- Closes the gear case on a floor robot's swinging left wheel arm, and tells a switch when the wheel hangs down.
- Datum: the arm's 3 mm pivot pin at the case's seam; a rearward, b upward, depth inboard from the seam.
- Output gear: 30.7 mm diameter at (42, 4), ending 11.6 mm deep; its axle's tip ends 12 mm deep.
- Three 2 mm gear pins at (24.3, 7.1), (13.8, 8.0) and (5.8, 14.8), all ending 13.5 mm deep; their gears end 11.1, 7.6 and 4.1 mm deep. The cover supports these ends.
- Motor pinion at (-0.3, 23.4).
- Case screw points for 2.2 mm screws: (62.2, 0.4), (22, 22.3), (-13.7, 14.0).
- A fixed chassis lug stands 16.2 mm deep at the pivot.
- Switch plunger tip at (22.5, 32), 9 mm deep, pressed rearward 2 mm when the arm has dropped 19.8 degrees.
- Wheel stall puts up to 25 N on the first pin's end.
- Hair and grit outside. 60,000 a year.

Supporting the pins at both ends keeps the gears in mesh when the wheel jams, so the cover is a bearing plate as much as a lid. I mould it in ABS as a tray 14.5 mm deep with 1.7 mm walls and a 1.8 mm floor.

Three bosses rise to within 0.15 mm of the gears. The first pin has a round seat, 2.04 mm wide and about 2.2 mm deep, so 25 N presses on it with 25 / (2 x 2.2) = 5.7 MPa. The other two seats are slots that give 0.2 mm each way toward the first. They absorb errors in spacing, and all three pins go in together.

The pivot boss ends 15.9 mm deep, 0.3 mm from the lug. Above the case stands a finger whose rear face leans 19.8 degrees. At full drop it is upright, and it has pushed the plunger in by 2 mm. The screw heads sink into deep wells and clamp on 2 mm of plastic at the seam.

The part in FreeCAD (millimetres):

```python
"""Arm cover left. From the pivot at the seam, x runs rearward, y upward and z outboard, so the cover's depths are negative z."""

import math
import FreeCAD as App
import Part
from FreeCAD import Vector

THIN = 1.7
DRAFT = 0.6
LAND = 3
COVE = 0.8
SMALL_CLEAR = 2.4
SMALL_HEAD = 4.6
PIN = 2
MODULE = 0.5
PINION_TEETH, IDLER_TEETH, OUTPUT_TEETH = 12, 30, 60
SHORT_CENTRES, LONG_CENTRES = (MODULE * (PINION_TEETH + z) / 2 for z in (IDLER_TEETH, OUTPUT_TEETH))


def polar(radius, angle, origin=(0, 0)):
    return origin[0] + radius * math.cos(math.radians(angle)), origin[1] + radius * math.sin(math.radians(angle))


WHEEL_R = 29
WHEEL_Y = -2
ARM_IN = -14.5
BARREL_R = 18
PIVOT_Y = -44
PIVOT_Z = 25
PIVOT_D = 3
ARM_BELLY = 4.5
AXLE = (WHEEL_Y - PIVOT_Y, WHEEL_R - PIVOT_Z)
TRAIN_ANGLES = (170, 175, 140, 125)  # from the axle over three idlers to the motor
TRAIN = [AXLE]
for stage, angle in enumerate(TRAIN_ANGLES):
    TRAIN.append(polar(SHORT_CENTRES if stage else LONG_CENTRES, angle, TRAIN[-1]))
IDLERS, WHEEL_MOTOR = TRAIN[1:4], TRAIN[4]
IDLER_Z = (-4.5, -1, 2.5)
IDLER_L = 6.6
PIN_SLOT = 0.2  # each way, in the arm's cover
LOBES = [polar(20.5, -10, AXLE), (22, 22.3), polar(16.4, 215, WHEEL_MOTOR)]
LOBE_SEAMS = (170, -90, 35)  # toward the arm


def outline(points, z, inset=0):
    """A closed outline through (x, y) or (x, y, corner radius), counterclockwise, with its sides moved inward by the inset."""
    corners = [Vector(p[0], p[1], z) for p in points]
    ends, arcs = [], []
    for i, corner in enumerate(corners):
        before = (corner - corners[i - 1]).normalize()
        after = (corners(i + 1) if callable(corners) else corners[(i + 1) % len(corners)]) - corner
        after.normalize()
        tip = corner + (after - before) * (inset / before.cross(after).z)
        if len(points[i]) > 2:
            radius = points[i][2] - inset
            setback = radius * math.tan(before.getAngle(after) / 2)
            start, end = tip - before * setback, tip + after * setback
            centre = start + Vector(-before.y, before.x, 0) * radius
            middle = centre + (tip - centre).normalize() * radius
            arcs.append(Part.Arc(start, middle, end).toShape())
            ends.append((start, end))
        else:
            arcs.append(None)
            ends.append((tip, tip))
    edges = []
    for i, arc in enumerate(arcs):
        if arc:
            edges.append(arc)
        edges.append(Part.LineSegment(ends[i][1], ends[(i + 1) % len(ends)][0]).toShape())
    return Part.Wire(edges)


def taper(z0, z1, draft):
    return abs(z1 - z0) * math.tan(math.radians(draft))


def prism(points, z0, z1, draft=DRAFT):
    """A solid that has the outline's size at z0 and narrows toward z1."""
    return Part.makeLoft([outline(points, z0), outline(points, z1, taper(z0, z1, draft))], True, True)


def disc(diameter, centre, z0, z1, draft=DRAFT, seam=0):
    """A round solid that has the diameter at z0 and narrows toward z1, with its seam at the given angle."""
    base = Vector(centre[0], centre[1], min(z0, z1))
    height = abs(z1 - z0)
    if not draft:
        return Part.makeCylinder(diameter / 2, height, base)
    radii = [diameter / 2, diameter / 2 - taper(z0, z1, draft)]
    if z1 < z0:
        radii.reverse()
    solid = Part.makeCone(radii[0], radii[1], height, base)
    solid.rotate(base, Vector(0, 0, 1), seam)
    return solid


def slot(travel, width, z):
    """A slot's outline along x, with the travel each way."""
    r = width / 2
    a, b = Vector(travel, -r, z), Vector(travel, r, z)
    c, d = Vector(-travel, r, z), Vector(-travel, -r, z)
    return Part.Wire([
        Part.Arc(a, Vector(travel + r, 0, z), b).toShape(),
        Part.LineSegment(b, c).toShape(),
        Part.Arc(c, Vector(-travel - r, 0, z), d).toShape(),
        Part.LineSegment(d, a).toShape(),
    ])


def make_neck(z0, z1, inset=0):
    """The gear case round the idlers and the motor's pinion."""
    edge = ARM_BELLY - inset
    neck = prism([(-edge, -edge, edge - 0.1), (32, -edge), (32, 16 - inset), (8, 27 - inset), (-edge, 20)], z0, z1, 1)
    return [neck, disc(2 * (14 - inset), WHEEL_MOTOR, z0, z1, 1, -50)]


def make_arm(z0, z1, inset=0):
    return make_neck(z0, z1, inset) + [disc(2 * (BARREL_R - inset), AXLE, z0, z1, 1, 180)]


def union(solids):
    return solids[0].multiFuse(solids[1:]).removeSplitter()


def idler_pin_seats():
    """The first pin locates the cover. The others lie in slots that point at it, so that all three go in"""
    first, width = IDLERS[0], PIN + 0.04
    z0 = ARM_IN + 1
    seats = [disc(width, first, z0, IDLER_Z[0] - IDLER_L, -DRAFT)]
    for centre, z in zip(IDLERS[1:], IDLER_Z[1:]):
        z1 = z - IDLER_L
        seat = Part.makeLoft([slot(PIN_SLOT, width, z0), slot(PIN_SLOT, width + 2 * taper(z0, z1, DRAFT), z1)], True, True)
        angle = math.degrees(math.atan2(centre[1] - first[1], centre[0] - first[0]))
        place = App.Placement(Vector(centre[0], centre[1], 0), App.Rotation(Vector(0, 0, 1), angle))
        seats.append(seat.transformed(place.toMatrix()))
    return seats


def make_arm_cover_left():
    floor = ARM_IN + 1.8
    lobes = [disc(7.2, centre, 0, ARM_IN, 1, seam) for centre, seam in zip(LOBES, LOBE_SEAMS)]
    part = union(make_arm(0, ARM_IN) + lobes)
    presser = prism([(15.8, 28.4), (10.9, 42), (9.1, 41.4), (8, 33), (11, 28)], 0, ARM_IN + 1.5)  # it presses the lift switch
    part = part.fuse(presser).removeSplitter()
    part = part.cut(prism([(12.6, 31.6), (10.6, 37), (10.2, 33.6)], 0, ARM_IN + 3.5))
    part = part.cut(union(make_arm(0, floor, THIN))).removeSplitter()
    roots = [e for e in part.Edges if all(abs(v.Z - floor) < 0.01 for v in e.Vertexes)]
    part = part.makeFillet(COVE, roots)

    bosses = [disc(7.2, (0, 0), floor - 0.5, 0, 1, 225), disc(7.2, (0, 0), floor - 0.5, ARM_IN - 1.4, 0)]
    bosses += [disc(4.6, centre, floor - 0.5, z - IDLER_L - 0.15, 1) for centre, z in zip(IDLERS, IDLER_Z)]
    part = part.multiFuse(bosses).removeSplitter()

    part = part.cut(disc(PIVOT_D + 0.15, (0, 0), 1, ARM_IN - 2, 0))
    part = part.cut(disc(PIVOT_D + 0.7, (0, 0), 0, ARM_IN - 1.4 + LAND, 1))
    for seat in idler_pin_seats():
        part = part.cut(seat)
    for centre in LOBES:
        part = part.cut(disc(SMALL_HEAD + 0.2, centre, ARM_IN - 0.1, -2, 1))
        part = part.cut(disc(SMALL_CLEAR, centre, -3, 1, 0))
    return part.removeSplitter()


result = make_arm_cover_left()
Part.show(result)
```
